This deck carries a classroom robot's lidar, screen and camera stand, about 0.8 kg in all. Take x forward and y to the left of the centreline.

It rests on M3 posts at (71.5, ±35) and (-131, ±49). On it stand:
- the lidar, M2.5 screws from below at (34.5, ±20) and (-35.5, ±28), with seven wires leaving downward from x = -11 to 4 at y = -30;
- the screen, 102 x 167 mm, on M3 posts at (-82, ±79) and (-168, ±79). Three plugs, up to 20 mm wide and 10.5 mm thick, enter from below at x = -90, y = -22, -44 and -66;
- camera posts, M3, at (-10.5, ±55) and (-73, ±61);
- a voltmeter, M2 posts at (67, ±14.2).

Live circuit boards lie within a few millimetres of both faces. A finger may press a screen corner with 10 N. 1,000 a year, indoors.

With live boards on both sides, an insulating sheet is the safe choice. Cast acrylic, 3 mm thick, is laser-cut with its film on and needs no bending or finish.

The outline widens toward the tail as its load does. It is 110 mm wide at the voltmeter, 136 mm past the front camera posts and 170 mm under the screen, where 4.3 mm is left outside the post holes.

A press of 10 N on a rear screen post acts 48 mm from the nearest support. Spread over a strip 60 mm wide, that is about 5 MPa, which acrylic bears. The front right screen post is worse placed, beside the plug window. If the 11 mm strip outside that window took the whole press, it would see about 9 MPa at the window's rear end, 15 mm from the post. Acrylic bears that too.

One window, 14 x 60 mm, takes all three screen plugs, and a 26 x 16 mm one passes the lidar's wires. The front post holes are slots that run 4 mm outward. A cut-through arrow shows which way is forward. There are also a 12 mm cable hole, two more windows and some spare holes.

CAD program (CadQuery, mm):

```python
"""Main deck."""

import cadquery as cq

SIDES = (1, -1)
M2_CLEAR = 2.4
M25_CLEAR = 2.9
M3_CLEAR = 3.4
SLOT = 3.4
ACRYLIC = 3
FRONT_POSTS = [(71.5, s * 35) for s in SIDES]
REAR_POSTS = [(-131, s * 49) for s in SIDES]
UPPER_POSTS = [(x, s * y) for x, y in ((-10.5, 55), (-73, 61)) for s in SIDES]
DECK_STEPS = [(77.5, 55), (5, 68), (-76, 85), (-179, 85)]  # x at which each half width starts
DECK_WINDOWS = [(1, 31, 26, 16), (1, -31, 26, 16), (45, 0, 7, 32)]
DECK_CABLE_HOLE = (-62, -17, 12)
DECK_SPARE = [(-36, 58), (-38, 45), (-22, 58), (-54, 58)]  # on each side
FRONT_SLOT_L = 4  # the front screws stand at the inner ends of their slots
ARROW_L = 10
ARROW_HEAD = 5
ARROW_SHAFT = 1.8
DECK_ARROW = (45, -38)
DECK_CORNER = 1
METER_X = 67
METER_Y = 14.2
SCREEN_POSTS = [(x, s * 79) for x in (-82, -168) for s in SIDES]
SCREEN_PORT_X = -90
SCREEN_WINDOW = (SCREEN_PORT_X, -44, 14, 60)
LIDAR_X = -7.5
LIDAR_POSTS = [(x, s * y) for x, y in ((42, 20), (-28, 28)) for s in SIDES]


def both_sides(spots):
    return [(x, s * y) for x, y in spots for s in SIDES]


def arrow(tip):
    half = [(-ARROW_HEAD, ARROW_HEAD / 2), (-ARROW_HEAD, ARROW_SHAFT / 2), (-ARROW_L, ARROW_SHAFT / 2)]
    return (
        cq.Workplane("XY")
        .center(*tip)
        .polyline([(0, 0), *half, *[(x, -y) for x, y in reversed(half)]])
        .close()
        .extrude(ACRYLIC)
        .edges("|Z")
        .fillet(0.4)
    )


def window(x, y, long, wide):
    return (
        cq.Workplane("XY")
        .center(x, y)
        .rect(long, wide)
        .extrude(ACRYLIC)
        .edges("|Z")
        .fillet(ACRYLIC / 2)
    )


half = [p for (x, y), (behind, _) in zip(DECK_STEPS, DECK_STEPS[1:]) for p in ((x, y), (behind, y))]
deck = (
    cq.Workplane("XY")
    .polyline(half + [(x, -y) for x, y in reversed(half)])
    .close()
    .extrude(ACRYLIC)
    .edges("|Z")
    .fillet(DECK_CORNER)
    .faces(">Z")
    .workplane(origin=(0, 0, 0))
    .pushPoints([*REAR_POSTS, *UPPER_POSTS, *SCREEN_POSTS, *both_sides(DECK_SPARE)])
    .hole(M3_CLEAR)
    .pushPoints([(x, y + s * FRONT_SLOT_L / 2) for (x, y), s in zip(FRONT_POSTS, SIDES)])
    .slot2D(FRONT_SLOT_L + SLOT, SLOT, 90)
    .cutThruAll()
    .pushPoints([(LIDAR_X + x, y) for x, y in LIDAR_POSTS])
    .hole(M25_CLEAR)
    .pushPoints([(METER_X, s * METER_Y) for s in SIDES])
    .hole(M2_CLEAR)
    .pushPoints([DECK_CABLE_HOLE[:2]])
    .hole(DECK_CABLE_HOLE[2])
    .cut(arrow(DECK_ARROW))
)
for x, y, long, wide in (*DECK_WINDOWS, SCREEN_WINDOW):
    deck = deck.cut(window(x, y, long, wide))

result = deck
```
